- Right-hand nose wall (seen from the front) of a small camera drone: it joins the lower plate to the deck and holds one side of a tilting camera.
- Datum: x = 0 on the keel, y = 0 at the camera's pivot (positive to the tail), z = 0 on the lower plate.
- Deck underside at z = 35, with M3 screws from above at (18.3, 1) and (18.3, 10.5).
- One M3 screw from below at (18.3, -3.5). The lower plate's front edge is at y = -8.
- A side guard's tab is screwed down at (19.3, -11.3), M3, on a face about 5 mm up.
- The camera's soft pad lies against x = 12.5. Its key, 10.5 × 13 mm with R3 corners, narrows 3° outward. It is centred 2.5 mm from the pivot (z = 12.5) on a line leaning 20° to the rear.
- The guard's inner face is at x = 22.6.
- Deck load: 11 N at most. Outdoors, dry.
- 50,000 a year.

One wall with lugs at two levels and a tapered keyhole would mean a lot of milling from solid. At 50,000 a year a die pays, so it is cast in A380 and drawn sideways, with 3° of draft on the wall.

The wall is 3.2 mm thick from x = 12.5. An upper and a lower lug reach out to 22.3 mm, just inside the guard, and thin outward so that they draw. The keyhole's taper is the same 3°, so it comes straight from the die. A window takes weight out of the wall ahead of the pivot.

Casting alone won't hold the height between the plates. Both seats carry up to 0.6 mm of stock and are milled to 35 mm. Four M3 holes are then drilled and tapped through the lugs. The lower lug's toe drops in front of the lower plate, 0.4 mm clear of its edge.

The part in CadQuery (millimetres):

```python
"""Right cheek. Here the camera's pivot is at y = -117.5, and the lower plate's upper face at z = 13."""

import cadquery as cq

FOOT_H = 13
DECK_GAP = 35
Z_TOP = FOOT_H + DECK_GAP
CHEEK_SCREWS = [(18.3, -116.5), (18.3, -107)]
CHEEK_FOOT_SCREW = (18.3, -121)
CHEEK_X, CHEEK_T, LUG_X, CAST_DRAFT, SEAT_STOCK = 12.5, 3.2, 22.3, 3, 0.6
TOE_Y, TOE_Z = -125.9, 9
CHEEK_SIDE = [(-102, Z_TOP + SEAT_STOCK), (-122, Z_TOP + SEAT_STOCK), (-140, 22.5), (-134, TOE_Z), (TOE_Y + 0.9, TOE_Z), (TOE_Y + 0.9, FOOT_H - SEAT_STOCK),
              (-105, FOOT_H - SEAT_STOCK), (-105, 34), (-102, 40)]
CHEEK_WINDOW = [(-125.5, 21.5), (-135.5, 23), (-124.5, 38.5), (-121.5, 38.5)]
UPPER_LUG = ([(-102.4, 41.5), (-102.4, 48.3), (-121.6, 48.3), (-124.5, 43.5), (-123, 41.5)],
             [(-103, 43.3), (-103, 48.1), (-120.5, 48.1), (-121.5, 45), (-120.5, 43.3)])
LOWER_LUG = ([(-108, 12.7), (-108, 18.5), (-135, 18.5), (-133.5, 9.4), (-125.2, 9.4), (-125.2, 12.7)],
             [(-116, 12.9), (-116, 18), (-132, 18), (-132.8, 9.7), (-125.5, 9.7), (-125.5, 12.9)])
PIVOT_Y = -117.5
PIVOT_Z = 25.5
CAMERA_RANGE = (0, 40)
LOCK_R = 5  # from the pivot to the camera's second screw, which runs in a slot in the soft pad
KEY_SIZE = (10.5, 13)
KEY_R = 3
KEY_LEAN = sum(CAMERA_RANGE) / 2
FLAP_SCREW = (19.3, -128.8)
FLAP_TOP = 20.4


def outline(points, radius):
    """A polygon with round corners."""
    return cq.Sketch().polygon([*points, points[0]]).vertices().fillet(radius)


def cheek_casting():
    """The right cheek as cast, with stock on its two seats."""
    inner = cq.Workplane("YZ", origin=(CHEEK_X, 0, 0))
    outer_x = CHEEK_X + CHEEK_T
    cheek = inner.placeSketch(outline(CHEEK_SIDE, 1)).extrude(CHEEK_T, taper=CAST_DRAFT)
    for root, tip in (UPPER_LUG, LOWER_LUG):
        lug = (
            cq.Workplane("YZ", origin=(outer_x, 0, 0))
            .polyline(root).close()
            .workplane(offset=LUG_X - outer_x)
            .polyline(tip).close()
            .loft(ruled=True)
        )
        cheek = cheek.union(lug)
    cheek = (
        cheek.edges()
        .filter(
            lambda e: abs(e.Center().x - outer_x) < 0.01
            and e.Length() > 15
            and FOOT_H + 3 < e.Center().z < Z_TOP - 3
            and abs(e.tangentAt(0).z) < 0.01
        )
        .fillet(0.8)
    )
    window = (
        cq.Workplane("YZ", origin=(CHEEK_X, 0, 0))
        .placeSketch(outline(CHEEK_WINDOW[::-1], 1.5))
        .extrude(CHEEK_T, taper=CAST_DRAFT)
    )
    key = (
        cq.Workplane("YZ", origin=(CHEEK_X, PIVOT_Y, PIVOT_Z))
        .transformed(rotate=(0, 0, -KEY_LEAN))
        .center(0, LOCK_R / 2)
        .placeSketch(cq.Sketch().rect(*KEY_SIZE).vertices().fillet(KEY_R))
        .extrude(CHEEK_T, taper=CAST_DRAFT)
    )
    return cheek.cut(window).cut(key)


def screw_holes(points, top, depth):
    """Holes for M3 screws, from the given height down."""
    return cq.Workplane("XY", origin=(0, 0, top)).pushPoints(points).circle(3 / 2).extrude(-depth)


top_stock = cq.Workplane("XY", origin=(0, PIVOT_Y, Z_TOP)).box(60, 60, 5, centered=(True, True, False))
foot_stock = cq.Workplane("XY", origin=(0, TOE_Y, FOOT_H - 5)).box(60, 30, 5, centered=(True, False, False))

result = (
    cheek_casting()
    .cut(top_stock)
    .cut(foot_stock)
    .cut(screw_holes(CHEEK_SCREWS, Z_TOP, 8))
    .cut(screw_holes([CHEEK_FOOT_SCREW], FOOT_H + 8, 8))
    .cut(screw_holes([FLAP_SCREW], FLAP_TOP, FLAP_TOP - TOE_Z))
)
```
